Every tool on our robot bolts to this part. The datum is the tool face, with angles about its axis.

Toward the tool it must match ISO 9409-1-40-4-M6: a 50 mm outer pilot, a 25 H7 recess, four M6 threads on a 40 mm circle at 0, 90, 180 and 270°, and a 6 H7 dowel hole on that circle at 45°.

Behind, it sits on a reducer's output, 52 mm in diameter, whose face lies 12 mm behind the datum. The reducer's fixed case begins 5 mm behind that face, and the flange must turn clear of it. That output has M5 threads on a 38 mm circle at 45, 135, 225 and 315°. The flange must run true to it, and no screw may stand above the tool face.

Peak loads are 51 N m of tilt and 44 N m of twist. A 4 mm gauge must find the zero angle at the rim, where it reaches in at 90°, 9 mm behind the datum. Tools are changed often, amid spatter. 200 a year.

Two bolt patterns share almost the same circle, and that decides the layout. The dowel takes the place at 45°, so three M5 screws hold the flange at the other three. At peak twist each must hold 44 / (3 x 0.019) = 772 N. Their holes have play, so friction has to do it: at a coefficient of 0.12 each screw must clamp with 772 / 0.12 = 6.4 kN. An M5 of class 12.9 gives about 12 kN and is needed here; one of class 8.8, with about 7 kN, would leave next to nothing in hand.

Their heads sink 6 mm into 9.6 mm wells. Wider wells would soon break out: as drawn, 1.7 mm remains to the 25 mm recess and 1.2 mm to the 50 mm pilot.

The part is turned from C45, because threads that are used at every tool change would wear in aluminium. A 52 mm recess, 2 mm deep, centres it on the reducer. The rim behind the pilot grows to 58 mm to leave a 3 mm wall there. The M6 holes are threaded through the full 12 mm. The dowel hole is reamed to 6 H7, which is 6.000 to 6.012 mm. At 5.98 mm, as for a pressed pin, it would be 0.02 mm under the least size, and a standard tool's pin would not enter.

A 4.1 mm hole in the rim takes the gauge. The flange is blackened, which hardly changes its fits.

The model, in CadQuery:

```python
"""Tool flange."""

import math
import cadquery as cq

CLEAR = {3: 3.4, 4: 4.5, 5: 5.5, 6: 6.6, 8: 9, 10: 11, 12: 13.5, 16: 17.5}  # ISO 273 medium
LEAD_IN = 0.5
ZERO_D = 4.1  # for the 4 mm gauge that finds the zero angle
WAVE_17_OUT_D, WAVE_17_OUT_PCD = 52, 38  # ordered with its output tapped to suit the tool flange
SMALL_RECESS = 2
FLANGE_D, FLANGE_T, FLANGE_RECESS = 58, 12, 25  # ISO 9409-1-40-4-M6
FLANGE_BOLTS_N, FLANGE_BOLTS_PCD, FLANGE_BOLTS_D = 4, 40, 6
FLANGE_WELL = 9.6  # for the heads of the flange's M5 screws


def polar(r, angle):
    return r * math.cos(math.radians(angle)), r * math.sin(math.radians(angle))


r, back = FLANGE_D / 2, -FLANGE_T - SMALL_RECESS
bore, recess = FLANGE_RECESS / 2, WAVE_17_OUT_D / 2

# ISO 9409-1-40-4-M6
flange = (
    cq.Workplane("XZ")
    .polyline([
        (bore + LEAD_IN, 0),
        (bore, -LEAD_IN),
        (bore, -FLANGE_T),
        (recess, -FLANGE_T),
        (recess, back + LEAD_IN),
        (recess + LEAD_IN, back),
        (r - LEAD_IN, back),
        (r, back + LEAD_IN),
        (r, -6),
        (25, -6),
        (25, -LEAD_IN),
        (25 - LEAD_IN, 0),
    ])
    .close()
    .revolve(360, (0, 0, 0), (0, 1, 0))
)

flange = (
    flange.copyWorkplane(cq.Workplane("XY"))
    .polarArray(FLANGE_BOLTS_PCD / 2, 0, 360, FLANGE_BOLTS_N)
    .circle(FLANGE_BOLTS_D / 2)
    .cutBlind(-FLANGE_T)
    .pushPoints([polar(FLANGE_BOLTS_PCD / 2, 45)])
    .circle(6 / 2)
    .cutBlind(-FLANGE_T)  # reamed to 6 H7
    .pushPoints([polar(WAVE_17_OUT_PCD / 2, angle) for angle in (135, 225, 315)])
    .cboreHole(CLEAR[5], FLANGE_WELL, 6)
)

zero = cq.Workplane("XZ", origin=(0, r, -9)).circle(ZERO_D / 2).extrude(4)

result = flange.cut(zero)
```
